A robot joint's spring-closed brake needs a magnet body that also holds the motor shaft's rear bearing; 1,500 a year. From the rear face of the housing's shelf (z = 0, rear positive; 58 mm bore, 3.2 thick, M2 threads at radius 31.6 at 15°, 105°, 195° and 267°; behind it the wall stays at 58, but for pockets out to 74, 32° wide about 15° and 195° and 52° wide about 105° and 285°), the 32 mm bearing lies at −3.5 to 0.5, and motor windings outside diameter 47.4 reach −3.7, the rotor −5.8. A 57.5 mm steel armature, 1.2 thick, rests at 1.55 and must stop on the body after 0.15 of travel. The body takes a ring coil, 37.2 × 47.8 × 3.2, with 1 mm leads leaving at 280.5°, and on a 52.8 circle four 3.2 mm springs from 45°, 3.95 long at 21 N each, and three 3.8 mm spacers from 90°, seated at 0.4 and held by M2 screws.

The body is a flux path first, so it is mild steel, S235. Bearing seat and pilot are turned in one chucking; ears, coil groove and pockets are milled.

The pole face lies at z 1.4, which gives the 0.15 travel. The coil's groove is 37 to 48 wide and 3.4 deep. Its floor is 2 mm thick out to diameter 46, inside the windings, and 1.2 beyond. At the thin part the flux has π × 46 × 1.2 = 173 mm², against π × 37 × 1.2 = 139 mm² in the armature, so the body does not saturate first.

The bearing sits between a lip with a 30 mm bore and a snap ring groove, in a boss that reaches forward inside the windings. A 57.96 pilot centres the body in the shelf. Four ears, 1.4 thick, rest on the shelf; their uneven angles allow one position only. Their root fillets are 1.5, for the sake of the ear at 267°: a 2.6 fillet would run 0.14 into the corner of the housing's pocket at 259° and keep the ear off the shelf, while 1.5 clears that corner by 0.16. Spring pockets are 3.8 deep, spacer counterbores 1 deep, and a slot lets the leads out.

The part in build123d (millimetres):

```python
"""Brake body. Heights are measured from the joint's output face, rear positive: the shelf's rear face, the brief's z = 0, is at 44.8."""

from math import sqrt
from build123d import *

body_d = 80
slip = 0.04
clear = {1.6: 1.8, 2: 2.2, 2.5: 2.9, 3: 3.4}
rear_bearing, rear_bearing_z = (25, 32, 4), 41.3  # 6705
rear_bearing_top = rear_bearing_z + rear_bearing[2]
snap_groove_d, snap_w = 33.2, 1
shelf_bottom, shelf_top, shelf_bore = 41.6, 44.8, 58
brake_face = 46.2
brake_plate_d = 57.5
coil_bore, coil_d, coil_floor = 37, 48, 42.8
brake_r, brake_screw_angles, spring_angles = 26.4, (90, 210, 330), range(45, 360, 90)
brake_boss_d, brake_boss_bottom = 35.4, 39.5
brake_back_d, brake_back_bottom = 46, 40.8  # thicker iron for the flux under the coil, inside the stator's end turns
spacer_seat_d = 3.85
spacer_seat_z = brake_face - 1
ear_angles, ear_r, ear_w, ear_tip_d = (15, 105, 195, 267), 31.6, 6.4, 69  # uneven, so that the brake goes in one way only
ear_cut_z = shelf_top - 0.2
spring_floor = 42.4
spring_pocket_d = 3.4
brake_lead_angle, lead_slot_w, lead_slot_floor = 280.5, 2, 44.9


def spot(angle, along, across=0, z=0):
    """A place so far along a direction and so far across it, with its x axis in that direction."""
    return Rot(0, 0, angle) * Pos(along, across, z)


def around(r, angles, z=0):
    return [spot(a, r, 0, z) for a in angles]


def corners(profile):
    """The (radius, z) corners of a profile that is given as (diameter, z) or (diameter, z, chamfer)."""
    points = [Vector(p[0] / 2, p[1]) for p in profile]
    out = []
    for k, (point, given) in enumerate(zip(points, profile)):
        sides = (points[k - 1], points[(k + 1) % len(points)])
        out += [point + (side - point).normalized() * given[2] for side in sides] if len(given) > 2 else [point]
    return [(p.X, p.Y) for p in out]


def half_section(profile):
    with BuildSketch(Plane.XZ) as section:
        Polygon(*corners(profile), align=None)
    return section.sketch


def sleeve(bore, d, bottom, top, *chamfer_size):
    """The profile of a plain ring."""
    return [(x, z, *chamfer_size) for x, z in ((bore, bottom), (d, bottom), (d, top), (bore, top))]


def cut_holes(places, d, depth):
    """Cuts a flat-ended hole from each place upward."""
    with Locations(*places):
        Cylinder(d / 2, depth, align=(Align.CENTER, Align.CENTER, Align.MIN), mode=Mode.SUBTRACT)


def on_circle(vertices, d):
    return [v for v in vertices if abs(sqrt(v.X ** 2 + v.Y ** 2) - d / 2) < 1e-4]


brake_body_profile = [
    (rear_bearing[1], brake_boss_bottom, 0.3), (brake_boss_d, brake_boss_bottom, 0.2), (brake_boss_d, brake_back_bottom),
    (brake_back_d, brake_back_bottom, 0.2), (brake_back_d, shelf_bottom), (shelf_bore - slip, shelf_bottom, 0.3),
    (shelf_bore - slip, shelf_top), (ear_tip_d, shelf_top), (ear_tip_d, brake_face), (rear_bearing[1] - 2, brake_face, 0.2),
    (rear_bearing[1] - 2, rear_bearing_top), (rear_bearing[1], rear_bearing_top)]


def star(d, angles, width, tip_d, corner):
    """A disc with straight arms that reach past tip_d."""
    with BuildSketch() as outline:
        with Locations(Rot(0, 0, angles[0])):
            Circle(d / 2)
        with Locations(*around(0, angles)):
            Rectangle(tip_d / 2 + 0.5, width, align=(Align.MIN, Align.CENTER))
        fillet(on_circle(outline.vertices(), d), corner)
    return outline.sketch


def brake_ears():
    return star(brake_plate_d, ear_angles, ear_w, ear_tip_d, 1.5)  # root fillets that clear the corner of the housing's pocket at 259°


with BuildPart() as body:
    revolve(half_section(brake_body_profile), Axis.Z)
    with BuildSketch(Plane.XY.offset(ear_cut_z)):
        Circle(body_d / 2)
        add(brake_ears(), mode=Mode.SUBTRACT)
    extrude(amount=brake_face - ear_cut_z, mode=Mode.SUBTRACT)
    revolve(half_section(sleeve(rear_bearing[0], snap_groove_d, rear_bearing_z - snap_w, rear_bearing_z)), Axis.Z, mode=Mode.SUBTRACT)
    revolve(half_section(sleeve(coil_bore, coil_d, coil_floor, brake_face)), Axis.Z, mode=Mode.SUBTRACT)
    cut_holes(around(brake_r, spring_angles, spring_floor), spring_pocket_d, brake_face - spring_floor)
    cut_holes(around(brake_r, brake_screw_angles, spacer_seat_z), spacer_seat_d, brake_face - spacer_seat_z)
    cut_holes(around(brake_r, brake_screw_angles, shelf_bottom), 2, brake_face - shelf_bottom)
    cut_holes(around(ear_r, ear_angles, shelf_top), clear[2], brake_face - shelf_top)
    with Locations(spot(brake_lead_angle, coil_d / 2 - 1, 0, lead_slot_floor)):
        Box(8, lead_slot_w, 2, align=(Align.MIN, Align.CENTER, Align.MIN), mode=Mode.SUBTRACT)

result = body.part
```
